We need 600 small hinge supports a year, two for each door of a dark chamber. Each holds a level 3 mm steel pin whose axis lies 7.5 mm in front of the chamber wall. The wall is 10 mm aluminium and can be machined and reached from both sides.

The door is fixed to the pin and turns 97° with it. It surrounds the support with a pocket, open toward the wall, whose faces pass 3.5 mm from the pin's axis as the door swings. The pocket is 28 mm long along the pin, and a spring takes 19.7 mm of that.

A motor-driven carrier pushes the door open. If the door jams, the motor stalls at 550 × 2π × 0.6/8 = 260 N, so allow 130 N on each support, in any direction. Staff wipe the area with water and 70% ethanol.

Beside the spring 28 − 19.7 = 8.3 mm is left, so a round post 6 mm across fits with room for play. Being round, it can be turned from bar and seated in a plain bore. Stainless 303 cuts well and stands the wiping without a coating.

The post is 15.3 mm long. Its last 5 mm sit in the wall and take the side load, and an M3 thread 6 mm deep in the foot lets the screw draw it home. At the wall's face 130 N × 7.5 mm = 975 N mm bends a section with a 3 mm thread in it: 975/19.9 = 49 MPa, far below the steel's yield of about 200 MPa.

The cross hole is 3.1 mm, so the pin turns freely. The nose ends 2.8 mm in front of the axis and has a 1.8 mm bevel. Left square, its corner would stand √(3² + 2.8²) = 4.1 mm from the axis and catch the pocket at 3.5 mm; bevelled, it stays within 3.2 mm. Tumbling takes off the burrs.

CAD program (FreeCAD, mm):

```python
"""Door lug, about the pin's axis, which lies along x; z runs level into the wall, whose face is at z = 7.5."""

import FreeCAD as App
import Part
from FreeCAD import Vector

UP = Vector(0, 0, 1)
RIGHT = Vector(1, 0, 0)
PITCH = {2.5: 0.45, 3: 0.5, 4: 0.7, 5: 0.8, 6: 1, 12: 1.5}

DOOR_X = 69
ROOM_FRONT = -187
FRONT_T = 10
BOX_FRONT = ROOM_FRONT - FRONT_T
DOOR_AXIS = Vector(DOOR_X, -204.5, 136.5)
PIN_D = 3
LUG_D = 6
LUG_NOSE = 2.8
LUG_SEAT = 5
TO_WALL = BOX_FRONT - DOOR_AXIS.y


def drill(shape, place, d, depth):
    return shape.cut(Part.makeCylinder(d / 2, depth, place, -UP))


def tap(shape, place, d, depth, pitch=None):
    """A blind thread, its core drilled three pitches deeper."""
    pitch = pitch or PITCH[d]
    shape = drill(shape, place, d, depth)
    return drill(shape, place, d - pitch, depth + 3 * pitch)


def turned(*points):
    """A half section (radius, z), revolved."""
    corners = [Vector(x, 0, z) for x, z in points]
    face = Part.Face(Part.makePolygon(corners + corners[:1]))
    return face.revolve(Vector(0, 0, 0), UP, 360)


r, foot = LUG_D / 2, TO_WALL + LUG_SEAT
lug = turned((0, -LUG_NOSE), (r - 1.8, -LUG_NOSE), (r, 1.8 - LUG_NOSE), (r, foot), (0, foot))
lug = lug.cut(Part.makeCylinder((PIN_D + 0.1) / 2, 4 * r, Vector(-2 * r, 0, 0), RIGHT))
lug = tap(lug, Vector(0, 0, foot), 3, 6)

result = lug.removeSplitter()
Part.show(result)
```
